Two inductive switches on a robot's slide tell the control that the slide is at one end of its travel or the other. Each needs a target on the beam it runs along.

Datum: the beam's face, and the point midway between two M4 threads, 20 mm apart along the beam, in its 6 mm aluminium wall. The switch's face is 17 x 17 mm, runs 11 mm from the beam and senses steel up to 5 mm away. At the end of the stroke its middle is still 22.5 mm short of the datum point at the outer end and 14.5 mm short at the inner one. It may run 15 mm further into the buffer, and must stay on all that way.

A belt clamp passes 10.5 mm below the switch's middle line. There is no load. Two per machine, 800 a year.

An inductive switch wants steel close to its face. An 8 mm thick piece of S235 flat bar leaves 3 mm of air, inside the 5 mm range and still a safe running gap.

At 40 mm long it reaches 20 mm to either side of the datum point. At the outer end of the stroke the switch's face already overlaps it by 6 mm, and at the inner end by 14 mm. Whether 6 mm is enough to switch right at the stroke's end has to be tested. 15 mm further on, the switch's middle is still over the flag at both ends, so the signal doesn't drop out on the buffer.

It is 15 mm wide, nearly the switch's face, and clears the belt clamp by 3 mm.

The two M4 screws sit in counterbores 4.5 mm deep, so their 4 mm heads lie below the surface and can't touch the switch. The bar is sawn, drilled, tumbled and zinc plated.

CAD program (build123d, mm):

```python
"""Cross flag."""

from build123d import *

X = Vector(1, 0, 0)
Y = Vector(0, 1, 0)
CUT = Mode.SUBTRACT


def grid(first, second):
    return [(u, v) for u in first for v in second]


def both(size, middle=0):
    return (middle - size, middle + size)


CLEAR = {3: 3.4, 4: 4.5, 5: 5.5, 6: 6.6, 8: 9, 10: 11, 12: 13.5}
SINK = {4: 8, 5: 9, 6: 11, 8: 15}
CROSS_FLAG = (8, 15, 40)
CROSS_FLAG_HOLES = both(10)
SLIDE_SINK = 4.5


def facing(at, way, x_way=None):
    """A place whose z points along way."""
    way = Vector(way)
    return Location(Plane(Vector(at), x_way or (Y if abs(way.X) > 0.9 else X), way))


def on(axis, level, spots):
    """Spots on the plane across an axis: (y, z) for X, (x, z) for Y, (x, y) for Z."""
    return [Vector(level, u, v) if abs(axis.X) else Vector(u, level, v) if abs(axis.Y) else Vector(u, v, level) for u, v in spots]


def block(xs, ys, zs, mode=Mode.ADD):
    with Locations((sum(xs) / 2, sum(ys) / 2, sum(zs) / 2)):
        Box(*(abs(high - low) for low, high in (xs, ys, zs)), mode=mode)


def rod(d, way, level, spots, length, mode=Mode.ADD):
    """Cylinders that start at that level and run along way."""
    with Locations(*[facing(at, way) for at in on(way, level, spots)]):
        Cylinder(d / 2, length, align=(Align.CENTER, Align.CENTER, Align.MIN), mode=mode)


def drill(d, way, level, spots, depth):
    rod(d, way, level, spots, depth, CUT)


def counterbore(size, way, level, spots, depth, sink):
    drill(CLEAR[size], way, level, spots, depth)
    drill(SINK[size], way, level, spots, sink)


thick, wide, long = CROSS_FLAG
with BuildPart() as flag:
    block((0, thick), both(long / 2), both(wide / 2))
    counterbore(4, -X, thick, grid(CROSS_FLAG_HOLES, (0,)), thick, SLIDE_SINK)

result = flag.part
```
